Above a refrigerator's freezer door, a bracket holds the upright pin on which the door's upper end turns. With y counted back from the cabinet's front and z up from its top, the pin has a 6 mm tail for riveting at y = -26, the door's bearing collar lies below at z = 2.6 and needs 1 to 2 mm of play, and two M5 threads for screws with 9.5 mm heads wait under the top at y = 25 and 50, in line with the pin. A push-on cover leaves a room 22.5 mm wide, from y = -37 to 75 and up to z = 9.5, and has a 4 mm post at y = 37.5; a full door pushed against its stop pulls the pin sideways with about 130 N, the door must be set straight by about 1 mm in any direction, and 300,000 are needed a year.

A flat strip with one joggle does this, so it is stamped from S235 steel in a progressive die and zinc plated. It is 20 mm wide and 3.42 mm thick.

The rear part lies on the cabinet. Between y = 7 and -2 the strip rises 4 mm, which puts its underside 1.4 mm above the door's collar.

The screw holes are 7.5 mm for M5 screws. The hinge can shift 1 mm each way while the heads still cover the holes.

The side pull bends the strip in its own plane, most at the first screw: 130 N x 51 mm = 6,630 Nmm. The section there, less its hole, has 216 mm³, so the stress is 31 MPa, far below the steel's yield of 235 MPa.

A 6.1 mm hole takes the pin's tail, and a 4 mm hole between the screws grips the cover's post. Both ends are rounded to 8 mm.

CAD program (FreeCAD, mm):

```python
"""Top hinge."""

import math
import FreeCAD as App
import Part
from FreeCAD import Vector

SCREW_PITCH = 25
PEG_D = 4
PIVOT_Y = -26
SHANK_D = 6
SETTING_D = 7.5
HINGE_T, HINGE_W, HINGE_Y, HINGE_FOLD, JOGGLE = 3.42, 20, 37.5, 7, 4
HINGE_SECTION = [(PIVOT_Y - 10, JOGGLE), (-2, JOGGLE), (7, 0), (62, 0)]

# The upper face's corners lie on the mitre of each bend
front, bend_1, bend_2, back = HINGE_SECTION
slope = math.atan2(JOGGLE, bend_2[0] - bend_1[0])
mitre = HINGE_T * math.tan(slope / 2)
top_1 = (bend_1[0] + mitre, bend_1[1] + HINGE_T)
top_2 = (bend_2[0] + mitre, bend_2[1] + HINGE_T)

section = [*HINGE_SECTION, (back[0], back[1] + HINGE_T), top_2, top_1, (front[0], front[1] + HINGE_T)]
points = [Vector(-HINGE_W / 2, y, z) for y, z in section]
part = Part.Face(Part.makePolygon(points + points[:1])).extrude(Vector(HINGE_W, 0, 0))

# Bends, with concentric inner and outer radii
for (y, z), radius in [
    (bend_1, HINGE_FOLD),
    (top_1, HINGE_FOLD + HINGE_T),
    (bend_2, HINGE_FOLD),
    (top_2, HINGE_FOLD - HINGE_T),
]:
    corner = Vector(0, y, z)
    edge = min(part.Edges, key=lambda e: e.CenterOfMass.distanceToPoint(corner))
    part = part.makeFillet(radius, [edge])

# Rounded ends
end_edges = [e for e in part.Edges if isinstance(e.Curve, Part.Line) and abs(e.Curve.Direction.z) > 0.999]
part = part.makeFillet(8, end_edges)

# Pivot, peg and screw holes
holes = [
    Part.makeCylinder(diameter / 2, JOGGLE + HINGE_T + 2, Vector(0, y, -1))
    for y, diameter in [
        (PIVOT_Y, SHANK_D + 0.1),
        (HINGE_Y, PEG_D),
        *[(HINGE_Y + side * SCREW_PITCH / 2, SETTING_D) for side in (-1, 1)],
    ]
]
result = part.cut(holes)
Part.show(result)
```
